- Job: fixes a plug-in card to a server's rear wall and frames its ports.
- Datum: x back from the board's front edge, y up from the edge contacts' tips, z from the board's underside.
- Standard envelope: outer face x -1.9; z -0.8 to 17.62; tongue tip y -14.8, 10.2 wide; flange underside y 105.2, z -3.98 to 15.07, reaching out to x -12.5. Chassis screw (6-32 or M3) at x -7, z -0.8; edge slot z 4 to 6.8, 3.8 deep.
- Board: 1.57 thick, 3.2 mm holes at (7.5, 8.5) and (7.5, 98.7) for M3 screws from above. Nothing below z -2.67 there.
- Two port housings, 28.75 x 9.45, centred at y 31.2 and 75.5, z 7.59. Contact springs need a 0.4 mm gap all round.
- Latch tongues, 5.5 wide, at y 24.08, 38.33, 68.38 and 82.63, underside z 3.0: let them drop 0.7, stop them by 1.1.
- Light noses, 2.4 mm: y 13.45, 48.35, 58.35, 93.25 at z 4.77 and 9.77; y 53.35 at z 7.17 and 11.47.
- Top light guide's pegs: in 1.3 mm board holes at (5.3, 94.75) and (7.85, 94.75), ending at z 0.07. Leave the sheet open under them, as a thin board lets them through.
- Openings: 6.4 mm at y 5.6, z 8.41; 1.5 mm at y 7.6, z 3.2 for a pin that presses a button.
- Load: 90 N towards -x at any one latch, shared by the two board screws; the face bears on the chassis wall.
- 2,000 a year, indoors.

The standard sets the outline, so the choices are the sheet, the fixing and the openings. I use 0.8 mm DC01 steel, turret punched, bent four times and nickel plated. At 2,000 a year that needs no special die.

Two ears fold under the board. Each has a tapped collar 1 mm deep, giving 1.8 mm of M3 thread with the sheet. The collar's wall is only 0.4 mm, so the screws need a torque limit. A pull at the top latch puts 90 x 74.1/90.2 = 74 N on the upper ear, or 74/((9.45 - 3 - 1.8) x 0.8) = 20 MPa beside its thread and slot.

A lip along the far edge, 90.8 mm long, stiffens the face. Reliefs beside the bends keep them from tearing.

The windows are 29.55 x 10.25 mm, which leaves the 0.4 mm gap. Four notches, 6.6 mm wide, go 0.5 mm below the windows' edges. They let each tongue drop 1.04 mm and then stop it. The light holes are 3 mm, with 0.3 mm free round each nose.

CAD program (CadQuery, mm):

```python
"""Bracket."""

from math import radians, tan
import cadquery as cq

BOARD_T = 1.57
SCREWS = [(7.5, 8.5), (7.5, 98.7)]
CAGE_TILT = 1.5  # mouth up, as on cages for plug-in cards, so that the latch has room in the chassis window
MIDDLE_Y = 53.35
CAGE_PITCH = 44.3
CAGE_YS = [MIDDLE_Y - CAGE_PITCH / 2, MIDDLE_Y + CAGE_PITCH / 2]
STRIP = 0.25
PORT_W = 14
PORT_H = 8.95
STANDOFF = 0.25
PORT_PITCH = PORT_W + STRIP
PORT_YS = [y + side * PORT_PITCH / 2 for y in CAGE_YS for side in (-1, 1)]
INSIDE, FLOOR_TOP = PORT_PITCH - STRIP / 2, STANDOFF + STRIP
CEILING = FLOOR_TOP + PORT_H
ROOF = CEILING + STRIP
FINGER_CREST = 3.2
PANEL_GAP = 0.4
SOCKET_X = 38.4
SOCKET = (9.2, 11.2, 5.4)
SOCKET_PEG_X = SOCKET_X + SOCKET[0] / 2
SHEET = 0.8  # stock nearest the standard's 0.86
FACE_X, BRACKET_W, BRACKET_L, FLANGE_Y = -1.9, 18.42, 120, 105.2
LOW_Z = -SHEET
HIGH_Z, MID_Z = LOW_Z + BRACKET_W, LOW_Z + BRACKET_W / 2
TONGUE_W, TONGUE_L = 10.2, 7.25
FLANGE_L, FLANGE_Z = 11.4, (HIGH_Z - 21.6, HIGH_Z - 2.55)
NOTCH_X, NOTCH_W, GUIDE_Z, GUIDE_DEPTH = -7, 4.4, (4, 6.8), 3.8
LIP_Y, LIP_W = (8.6, 99.4), 4.1
EARS, EAR_X, EAR_R, RELIEF = [(4.5, 12.5), (92.8, 102.25)], 11.2, 1, 1  # two thicknesses from collar to edge
EAR_SLOT_AT, EAR_SLOT = (5.5, 94.7), (7, 1.8)
THREAD, THREAD_COLLAR = 3, 1
JACK_AT, JACK_D, BUTTON_AT, BUTTON_HOLE = (5.6, MID_Z), 6.4, (7.6, 3.2), 1.5
WINDOW = (2 * (INSIDE + STRIP + PANEL_GAP), ROOF - STANDOFF + 2 * PANEL_GAP)
WINDOW_Z = BOARD_T + (SOCKET_PEG_X - FINGER_CREST) * tan(radians(CAGE_TILT)) + (STANDOFF + ROOF) / 2
LATCH_NOTCHES, LATCH_NOTCH = [(y, WINDOW_Z - WINDOW[1] / 2) for y in PORT_YS], (6.6, 1)
PIPE_YS = [MIDDLE_Y + y for y in (-39.9, -5, 5, 39.9)]
PIPE_GUIDES = [(3, 3.2, 0), (10.6, 8.2, 6)]
STATUS_GUIDES = [(5, 5.6, 0), (10.4, 9.9, 6)]
LAMP_HOLE = 3
LAMP_HOLES = ([(y, BOARD_T + z) for y in PIPE_YS for _, z, _ in PIPE_GUIDES]
              + [(MIDDLE_Y, BOARD_T + z) for _, z, _ in STATUS_GUIDES])


def bent(plane, corner, way, end, length):
    """Strip of sheet bent round an outside corner: one leg lies in the face, the other runs along x to end."""
    (x, y), (dx, dy) = corner, (way[0] * SHEET, way[1] * SHEET)
    return (
        plane.moveTo(x, y + 3 * dy)
        .lineTo(x, y + 2 * dy)
        .tangentArcPoint((x + 2 * dx, y), relative=False)
        .lineTo(end, y)
        .lineTo(end, y + dy)
        .lineTo(x + 2 * dx, y + dy)
        .tangentArcPoint((x + dx, y + 2 * dy), relative=False)
        .lineTo(x + dx, y + 3 * dy)
        .close()
        .extrude(length)
    )


def side_plane(y):
    """The x, z plane at y, whose normal is -y."""
    return cq.Workplane("XZ", origin=(0, y, 0))


def bracket_outline():
    """The bracket's flat face in y, z, up to where its bends begin."""
    tip, slope, deep = FLANGE_Y - BRACKET_L, (BRACKET_W - TONGUE_W) / 2, 2.5 * SHEET
    low = [(tip, MID_Z - TONGUE_W / 2), (tip + TONGUE_L, MID_Z - TONGUE_W / 2), (tip + TONGUE_L + slope, LOW_Z)]
    high = [(y, 2 * MID_Z - z) for y, z in low]

    def root(start, end, edge, way):
        return [(start - RELIEF, edge), (start - RELIEF, edge + way * deep), (start, edge + way * deep), (start, edge + way * 2 * SHEET),
                (end, edge + way * 2 * SHEET), (end, edge + way * deep), (end + RELIEF, edge + way * deep), (end + RELIEF, edge)]

    top, last = FLANGE_Y - SHEET, EARS[1][1] + RELIEF
    low += root(*EARS[0], LOW_Z, 1) + root(*EARS[1], LOW_Z, 1)[:-1] + [(last, FLANGE_Z[0]), (top, FLANGE_Z[0])]
    high += root(*LIP_Y, HIGH_Z, -1)[:-1] + [(LIP_Y[1] + RELIEF, HIGH_Z - 0.5), (LIP_Y[1] + RELIEF + 2.05, FLANGE_Z[1]), (top, FLANGE_Z[1])]
    return low + high[::-1]


end = FACE_X + SHEET - FLANGE_L
face = cq.Workplane("YZ", origin=(FACE_X, 0, 0))
bracket = face.polyline(bracket_outline()).close().extrude(SHEET).edges("|X").edges("<Y").fillet(EAR_R)
windows = face.pushPoints([(y, WINDOW_Z) for y in CAGE_YS]).rect(*WINDOW).extrude(SHEET).edges("|X").fillet(0.3)
bracket = bracket.cut(windows)
# room for the latches, and their stop
bracket = bracket.cut(face.pushPoints(LATCH_NOTCHES).slot2D(*LATCH_NOTCH).extrude(SHEET))
for places, d in ((LAMP_HOLES, LAMP_HOLE), ([JACK_AT], JACK_D), ([BUTTON_AT], BUTTON_HOLE)):
    bracket = bracket.cut(face.pushPoints(places).circle(d / 2).extrude(SHEET))

# ears under the board, with tapped collars
for start, stop in EARS:
    ear = bent(side_plane(stop), (FACE_X, LOW_Z), (1, 1), EAR_X, stop - start)
    bracket = bracket.union(ear.edges("|Z and >X").fillet(EAR_R))
collars = cq.Workplane("XY", origin=(0, 0, LOW_Z - THREAD_COLLAR)).pushPoints(SCREWS)
bracket = bracket.union(collars.circle((THREAD + SHEET) / 2).extrude(THREAD_COLLAR))
bracket = bracket.cut(collars.circle(THREAD / 2).extrude(THREAD_COLLAR + SHEET))
bracket = bracket.cut(cq.Workplane("XY").pushPoints([EAR_SLOT_AT]).slot2D(*EAR_SLOT).extrude(-SHEET))

# stiffening lip
bracket = bracket.union(bent(side_plane(LIP_Y[1]), (FACE_X, HIGH_Z), (1, -1), FACE_X + LIP_W, LIP_Y[1] - LIP_Y[0]))

# flange for the chassis screw
flange = bent(cq.Workplane("XY", origin=(0, 0, FLANGE_Z[0])), (FACE_X + SHEET, FLANGE_Y + SHEET), (-1, -1),
              end, FLANGE_Z[1] - FLANGE_Z[0])
bracket = bracket.union(flange.edges("|Y and <X").fillet(EAR_R))
notch = (
    side_plane(FLANGE_Y)
    .pushPoints([(NOTCH_X, FLANGE_Z[0])])
    .slot2D(2 * (LOW_Z - FLANGE_Z[0]) + NOTCH_W, NOTCH_W, 90)
    .extrude(-SHEET)
)
guide = (
    side_plane(FLANGE_Y)
    .pushPoints([(end, sum(GUIDE_Z) / 2)])
    .rect(2 * GUIDE_DEPTH, GUIDE_Z[1] - GUIDE_Z[0])
    .extrude(-SHEET)
)
bracket = bracket.cut(notch).cut(guide)

result = bracket
```
